Grip on wet grass is the job: the tread of a robotic mower's drive wheel must push with up to 6.5 N m under about 40 N of load, on slopes of 35%, without tearing the turf when the mower turns. It sits on a glass-filled polypropylene rim, 184 mm across and 49 mm wide, that is open inside and carries 78 keels across its width at even angles, 2.8 mm thick and 9 mm high, with every third one 12 mm. The axle is 115 mm above the ground, the wheel may be up to 60 mm wide, and 40,000 treads are needed a year.

At the ground the peak torque is 6.5 / 0.115 = 57 N, more than the load on the wheel, so friction alone won't do and the tread has to dig in. I mould TPE straight over the rim. It bonds to polypropylene, wraps both edges of the rim and fills the room between the keels, which stop it from creeping round. They also part the rubber into thin cells that cool evenly.

Each shoulder has 13 oblong lugs, and two staggered rows of 13 round studs stand between them. The two sides are offset by half a pitch, so a lug and a stud come down every 28 mm of travel.

The studs reach 115 mm radius and the lugs 113.5 mm. On firm ground the wheel therefore runs on the studs and turns easily; in soft ground the lugs bite too.

The mould's halves form the lugs and four slides the studs, which bend out as the slides open.

CAD program (build123d, mm):

```python
"""Tread. z runs along the wheel's axle, outward from the mower's middle; AXLE_Z, the axle's height, is the radius that the studs reach."""

import math
from build123d import *

AXLE_Z = 115
DRAFT, PIN_DRAFT = 1, 0.6
TREAD_IN = 174
TREAD_OUT = 229
TREAD_R = 103
CROWN_R = 106
LUG_R = 113.5
RIM_R = 92.2
CENTRE_R = 89
TREAD_SIDE = 3
LUGS, LUG_BASE, LUG_TIP, LUG_DEPTH = 13, 19, 12, 8
STUD_ROWS, STUD_BASE, STUD_TIP = (195, 208), 16, 10


def tan(degrees):
    return math.tan(math.radians(degrees))


def both(half):
    """The corners of the left side, front to rear, and those of the right side after them."""
    return [*half, *[(p[0], -p[1], *p[2:]) for p in reversed(half) if p[1]]]


def outline(corners, inset=0, shrink=0):
    """A sketch on XY through corners (x, y) or (x, y, radius), moved in by inset. Radii that a further shrink would use up are left sharp."""
    if sum(a[0] * b[1] - a[1] * b[0] for a, b in zip(corners, [*corners[1:], corners[0]])) < 0:
        corners = corners[::-1]
    points, ends, edges = [Vector(*c[:2]) for c in corners], [], []
    for k, corner in enumerate(corners):
        come, go = (points[k] - points[k - 1]).normalized(), (points[(k + 1) % len(points)] - points[k]).normalized()
        turn = math.atan2(come.cross(go).Z, come.dot(go))
        inward, convex = Vector(-come.Y - go.Y, come.X + go.X).normalized(), math.copysign(1, turn)
        at, r = points[k] + inward * (inset / math.cos(turn / 2)), corner[2] - convex * inset if corner[2:] else 0
        r = r if min(r, r - convex * shrink) > 0.2 else 0
        run = r * abs(math.tan(turn / 2))
        ends.append((r, at - come * run, at + inward * convex * (r / math.cos(turn / 2) - r), at + go * run))
    for (r, start, middle, end), following in zip(ends, ends[1:] + ends[:1]):
        edges += [Edge.make_three_point_arc(start, middle, end)] if r else []
        edges.append(Edge.make_line(end, following[1]))
    return Face(Wire(edges))


def block(corners, z0, z1, draft=DRAFT, inset=0):
    """The outline at z0, extruded up or down to z1 and narrowing by the draft."""
    high = abs(z1 - z0)
    solid = Solid.extrude(outline(corners, inset, high * tan(draft)), (0, 0, high))
    if draft:
        solid = solid.draft([f for f in solid.faces() if abs(f.normal_at().Z) < 0.5], Plane.XY, draft)
    return (solid if z1 > z0 else solid.mirror(Plane.XY)).moved(Pos(0, 0, z0))


def rib(a, b, thick, z0, z1, draft=PIN_DRAFT):
    """A wall from a to b, rooted at z0."""
    a, b = Vector(*a), Vector(*b)
    side = Vector(a.Y - b.Y, b.X - a.X).normalized() * (thick / 2)
    return block([(p.X, p.Y) for p in (a - side, b - side, b + side, a + side)], z0, z1, draft)


def across(corners, y0, y1):
    """A side profile (x, z), extruded from y0 to y1."""
    return Solid.extrude(Plane.XZ.offset(-y0) * outline(corners), (0, y1 - y0, 0))


def turned(corners, at=(0, 0)):
    """A profile (r, z), revolved about the upright through at."""
    return Solid.revolve(Plane.XZ * outline(corners), 360, Axis.Z).moved(Pos(*at))


def ring(solids, count, start=0):
    return [s.moved(Rot(0, 0, start + 360 * k / count)) for k in range(count) for s in solids]


def join(*solids):
    add(list(solids))


def cut(*solids):
    add(list(solids), mode=Mode.SUBTRACT)


ALONG_X = Rot(0, 90, 0)
RIM_CREST = 190
KEY_R = 104.5
LUG_ROWS = [(TREAD_OUT, -1, STUD_ROWS[0], 90), (TREAD_IN, 1, STUD_ROWS[1], 90 + 180 / LUGS)]  # edge, way inward, its studs' row, first angle


def tread_keys():
    """Keels on the rim key the tread and part it into thin cells; every third one reaches up into a stud."""
    back, side, keels = TREAD_IN + TREAD_SIDE, TREAD_OUT - TREAD_SIDE, []
    blade = rib((RIM_R - 3, 0), (KEY_R + 2, 0), 2.8, RIM_CREST, side) + rib((RIM_R - 3, 0), (KEY_R + 2, 0), 2.8, RIM_CREST, back)
    for top in (KEY_R, KEY_R - 3):
        keels.append(across([(RIM_R - 1, back + 1), (KEY_R - 5, back + 1), (top, RIM_CREST), (top - 0.3, 213), (KEY_R - 5, side - 1), (RIM_R - 1, side - 1)], -2, 2) & blade)
    return [keel for k, shape in enumerate([*keels, keels[1]]) for keel in ring([shape], 2 * LUGS, 90 + 60 * k / LUGS)]


def between_lugs():
    """The ring between the two rows of lugs, whose inner faces slope."""
    reach, flare = 180, 9
    return turned([(TREAD_R - 3, TREAD_IN + LUG_DEPTH), (reach, TREAD_IN + LUG_DEPTH - flare), (reach, TREAD_OUT - LUG_DEPTH + flare), (TREAD_R - 3, TREAD_OUT - LUG_DEPTH)])


inner, outer, middle = TREAD_IN + TREAD_SIDE, TREAD_OUT - TREAD_SIDE, (TREAD_IN + TREAD_OUT) / 2
with BuildPart() as part:
    with BuildSketch(Plane.XZ):
        with BuildLine():
            Polyline((TREAD_R, TREAD_IN), (CENTRE_R + 0.1, TREAD_IN), (CENTRE_R, inner), (RIM_R - 0.2, inner), (RIM_R, RIM_CREST), (RIM_R - 0.5, outer), (CENTRE_R, outer), (CENTRE_R - 0.3, TREAD_OUT), (TREAD_R, TREAD_OUT))
            ThreePointArc((TREAD_R, TREAD_OUT), (CROWN_R, middle), (TREAD_R, TREAD_IN))
        make_face()
    revolve(axis=Axis.Z)
    root = TREAD_R - 1.5
    for edge, way, row, start in LUG_ROWS:
        lug = block(both([(LUG_R, LUG_TIP / 2), (root, LUG_BASE / 2 + 0.5)]), edge + way * LUG_DEPTH, edge + way * 0.2, 2) - between_lugs().rotate(Axis.Z, 180)
        stud = turned([(0, root), (STUD_BASE / 2 + 1, root), (STUD_TIP / 2, AXLE_Z, 1.5), (0, AXLE_Z)]).moved(Pos(0, 0, row) * ALONG_X)
        join(*ring([lug, stud], LUGS, start))
    cut(*tread_keys())

result = part.part
```
